This plate carries a wafer dryer's rotor on the machine's drive plate, and it is the stop for the cassette. 150 a year.

Positions are x, y from the rotor axis, seen from the cassette side; angles run anticlockwise from x.
- Drive side: 25.4 mm spigot; four M6 countersunk screws on a 140 mm circle at 0, 90, 180 and 255 degrees. The cassette rests on the other face, so nothing may stand proud there.
- Six 6 mm h6 bars stand square on the cassette side at (±60, −32), (±54.5, 24) and (±29, −47.5). The last pair brings 5.1 N m of bending to its feet at 3,000 rpm. No heat may soften that pair at that face.
- Sheet supports are welded to the same face, out to 101.1 mm from the axis.
- Balance: remove about 400 g mm towards 342 degrees, adjustable.
- Mass up to 1.8 kg. Deionised water, acid traces, 80 °C.

The supports reach 101.1 mm from the axis, so the disc is 203.2 mm across. It is 316L, which welds to the supports and stands the acid traces. It is turned from a laser blank.

Thickness is settled by the bars. They are pressed into 5.97 mm reamed holes and welded only from behind, in 8 mm countersinks, so their feet need no weld at the front face. At 6.4 mm thick the grip is 5.4 mm long and the edge pressure is 6 × 5,100 / (6 × 5.4²) = 175 MPa. A 5 mm plate would nearly double that; 8 mm would weigh 2.0 kg.

The screw holes are 6.6 mm, countersunk to 13.5 mm from the cassette side, so the heads lie flush. The bore is H7 on the spigot.

Two 12 mm pockets in the rear face, 92 mm out, take away 2.2 g each, or 400 g mm together. The drill's point leaves 1.5 mm of plate, and the depth can be changed at balancing.

The part in CadQuery (millimetres):

```python
"""Back plate."""

from math import atan2, cos, degrees, radians, sin, tan
import cadquery as cq

ROTOR_D = 203.2
DISC_T = 6.4
EDGE_BREAK = 0.4
BORE_D = 25.4  # H7, on the drive plate's 1 inch spigot
BOLT_PCD = 140
BOLT_ANGLES = (0, 90, 180, 255)  # the odd hole keys the rotor to its home position
BOLT_HOLE_D = 6.6
BOLT_SINK_D = 13.5  # the dryer's ISO 10642 M6 screws lie flush
POCKET_D, POCKET_DEPTH, POCKET_PCD = 12, 1.25, 184  # drilled balance pockets in the rear face
POCKET_ANGLES = (335, 350)
DRILL_POINT = 118
ROD_HOLE_D = 5.97  # reamed: the press fit takes the foot's bending, so no weld lies where that peaks
PLUG_SINK_D = 8
WALL_ROD_X, WALL_ROD_Y, WALL_ROD_SPLAY = 60, -32, -10
FOOT_ROD_X, FOOT_ROD_Y = 54.5, 24
FOOT_ROD_SPLAY = degrees(atan2(FOOT_ROD_Y, FOOT_ROD_X))  # radial
RETAINER_X, RETAINER_Y = 29, -47.5
SIDE_RODS = [(WALL_ROD_X, WALL_ROD_Y, WALL_ROD_SPLAY), (FOOT_ROD_X, FOOT_ROD_Y, FOOT_ROD_SPLAY),
             (-FOOT_ROD_X, FOOT_ROD_Y, 180 - FOOT_ROD_SPLAY), (-WALL_ROD_X, WALL_ROD_Y, 180 - WALL_ROD_SPLAY)]
RETAINERS = [(RETAINER_X, RETAINER_Y, -90), (-RETAINER_X, RETAINER_Y, -90)]
ROD_HOLES = [(x, y) for x, y, _ in SIDE_RODS + RETAINERS]


def on_circle(d, angles):
    return [(round(d / 2 * cos(radians(a)), 2), round(d / 2 * sin(radians(a)), 2)) for a in angles]


BOLT_HOLES, POCKETS = on_circle(BOLT_PCD, BOLT_ANGLES), on_circle(POCKET_PCD, POCKET_ANGLES)


def disc(bore_d):
    return (
        cq.Workplane("XY")
        .circle(ROTOR_D / 2)
        .circle(bore_d / 2)
        .extrude(DISC_T)
        .edges("%CIRCLE")
        .chamfer(EDGE_BREAK)
    )


def drilling(d, depth):
    """What a drill takes out, from z = 0 up to its point."""
    point = d / 2 / tan(radians(DRILL_POINT / 2))
    return (
        cq.Workplane("XZ")
        .polyline([(0, 0), (d / 2, 0), (d / 2, depth), (0, depth + point)])
        .close()
        .revolve(360, (0, 0, 0), (0, 1, 0))
    )


pocket = drilling(POCKET_D, POCKET_DEPTH)
result = (
    disc(BORE_D)
    .copyWorkplane(cq.Workplane("XY", origin=(0, 0, DISC_T)))
    .pushPoints(BOLT_HOLES)
    .cskHole(BOLT_HOLE_D, BOLT_SINK_D, 90)
    # the rear face, seen from behind: local x runs along Y
    .copyWorkplane(cq.Workplane("YX"))
    .pushPoints([(y, x) for x, y in ROD_HOLES])
    .cskHole(ROD_HOLE_D, PLUG_SINK_D, 90)
)
for x, y in POCKETS:
    result = result.cut(pocket.translate((x, y, 0)))
```
